This part joins a hub motor's steel rotor to the sun gear and turns on a fixed 17 mm shaft at up to 750 rpm, with 15 N m at peak. It also drives a brake disc.

Distances run outward from the shaft's shoulder.
- Bearings: 6903 (30 mm outside) at 0–7; 6803 (26 mm) at 14–19.
- Brake: fixed, 44 mm bore and 96 mm outside, ends at 18. Its 4 mm disc, at 11–15, has a 38 mm square hole with corners rounded to 42 mm and slides endways.
- Rotor: 0.95 kg, skirt bore 142, outside 146, ends at 21.5.
- Sun gear: its tail is pressed in at 25–33, with a 22.05 mm pilot for 4 mm, then a 22.35 mm knurl.
- Wear sleeve for a grease seal: 33.97 mm bore, pressed on at 24–32. The seal's housing starts at 24.8, out to 53 mm diameter and beyond.

Grease that weeps past the seal must not reach the brake. Expect frost and a hot motor.

Five things must run true to each other here, so I turn the part from aluminium 6061-T6 and cut the seats for bearings, sun gear and rotor in one chucking. The bearings' seats are only 0.02 mm tight, and aluminium outgrows a 30 mm steel ring by that much in some 57 K of warming. So the outer rings are shrunk in with retaining compound, which holds them when the motor is hot.

The hub is 42 mm across, 1 mm clear of the brake's bore all round. Four milled flats make the 38 mm square for the disc and still leave 4 mm of wall over the larger bearing.

A 4 mm web joins hub and rim. It has no holes, so it covers the brake and flings off any grease that weeps out.

The rotor's skirt is bonded on a rim 13 mm long, against a small flange. At 15 N m the bond sees 211 N on 5,800 mm², under 0.04 MPa. The rim is only 2 mm thick, so it follows the steel skirt as aluminium and steel expand differently. A turned pocket behind it sets that thickness.

Outboard, a 34 mm land carries the wear sleeve. The bore inside it has a 22 mm seat that centres the sun gear and a 22.3 mm step for its knurl.

The part in CadQuery (millimetres):

```python
"""Rotor bell. Its web is closed: with the rotor's skirt it covers the brake, and flings off what the grease seal weeps."""

import cadquery as cq

BEARING = {"6005": (25, 32, 47, 12), "6903": (17, 21.2, 30, 7), "6803": (17, 19.9, 26, 5), "6001": (12, 17.1, 28, 8), "6204": (20, 28.6, 47, 14)}  # all 2RS, with C3 clearance
SLIP = 0.04
HUB_SEAL, WEAR_SLEEVE = (34, 47, 7), (33.97, 34.5, 8)  # bore, outside and width: the grease seal's lip runs on a hard stainless sleeve that is pressed on the bell's land
ALUMINIUM_SEAT = {name: BEARING[name][2] - tight for name, tight in (("6005", 0.03), ("6204", 0.03), ("6903", 0.02), ("6803", 0.018))}
BRAKE_SQUARE = 38
BELL_X = 330
BELL_HUB = 42
BELL_WEB = (349, 353)
SUN_SEAT = 22
SUN_SEAT_L = 8
KNURL_D, KNURL_L = 22.3, 4  # the sun gear is centred by a ground pilot, and a straight knurl behind it carries the torque
ROTOR_END = 351.5
ROTOR_D = 146
SKIRT_BORE = 142
BELL_RIM_L, BELL_RIM_T = 13, 2  # the rotor's skirt is bonded on this rim, which is thin enough to follow the steel in heat and frost
GEAR_X = 363


def chamfered(profile):
    """A turned outline as (radius, z) points, from (diameter, z, chamfer) corners."""
    points = []
    for before, (d, z, *edge), after in zip([profile[-1], *profile], profile, [*profile[1:], profile[0]]):
        here = cq.Vector(d / 2, z)
        points += [here + (cq.Vector(n[0] / 2, n[1]) - here).normalized() * edge[0] for n in (before, after)] if edge else [here]
    return [(p.x, p.y) for p in points]


def from_face(x0, profile):
    """A turned profile, measured from the piece's own face at x0."""
    return [(d, x - x0, *edge) for d, x, *edge in profile]


BELL_SEATS = ((ALUMINIUM_SEAT["6903"], BELL_X + BEARING["6903"][3]), (ALUMINIUM_SEAT["6803"], BELL_WEB[0]))
BELL_LAND, BELL_RIM_X = GEAR_X - 1 - WEAR_SLEEVE[2], ROTOR_END - BELL_RIM_L
BELL_PROFILE = from_face(BELL_X, [
    (BELL_SEATS[0][0], BELL_X, 0.5), (BELL_HUB, BELL_X, 0.5), (BELL_HUB, BELL_RIM_X), (SKIRT_BORE - SLIP, BELL_RIM_X, 0.5), (SKIRT_BORE - SLIP, ROTOR_END), (ROTOR_D, ROTOR_END), (ROTOR_D, BELL_WEB[1], 0.5),
    (HUB_SEAL[0] + 3, BELL_WEB[1]), (HUB_SEAL[0] + 3, BELL_LAND), (HUB_SEAL[0], BELL_LAND), (HUB_SEAL[0], GEAR_X, 0.8),
    (KNURL_D, GEAR_X, 0.5), (KNURL_D, GEAR_X - KNURL_L - 0.5), (SUN_SEAT, GEAR_X - KNURL_L - 0.8), (SUN_SEAT, GEAR_X - SUN_SEAT_L),
    (23, GEAR_X - SUN_SEAT_L), (23, BELL_SEATS[1][1]), BELL_SEATS[1], (BELL_SEATS[1][0], BELL_SEATS[0][1], 0.3), BELL_SEATS[0]])
BELL_POCKET = (BELL_HUB, SKIRT_BORE - 2 * BELL_RIM_T, BELL_RIM_X - BELL_X, BELL_WEB[0] - BELL_X)
SQUARE_L = BELL_WEB[0] - 2 - BELL_X

inside, outside, low, high = BELL_POCKET
pocket = cq.Workplane("XY", origin=(0, 0, low)).circle(outside / 2).circle(inside / 2).extrude(high - low)
flats = cq.Workplane("XY").rect(BRAKE_SQUARE + 8, BRAKE_SQUARE + 8).rect(BRAKE_SQUARE, BRAKE_SQUARE).extrude(SQUARE_L)

result = (
    cq.Workplane("XZ")
    .polyline(chamfered(BELL_PROFILE))
    .close()
    .revolve(360, (0, 0, 0), (0, 1, 0))
    .cut(pocket)
    .cut(flats)  # flats for the brake's disc
)
```
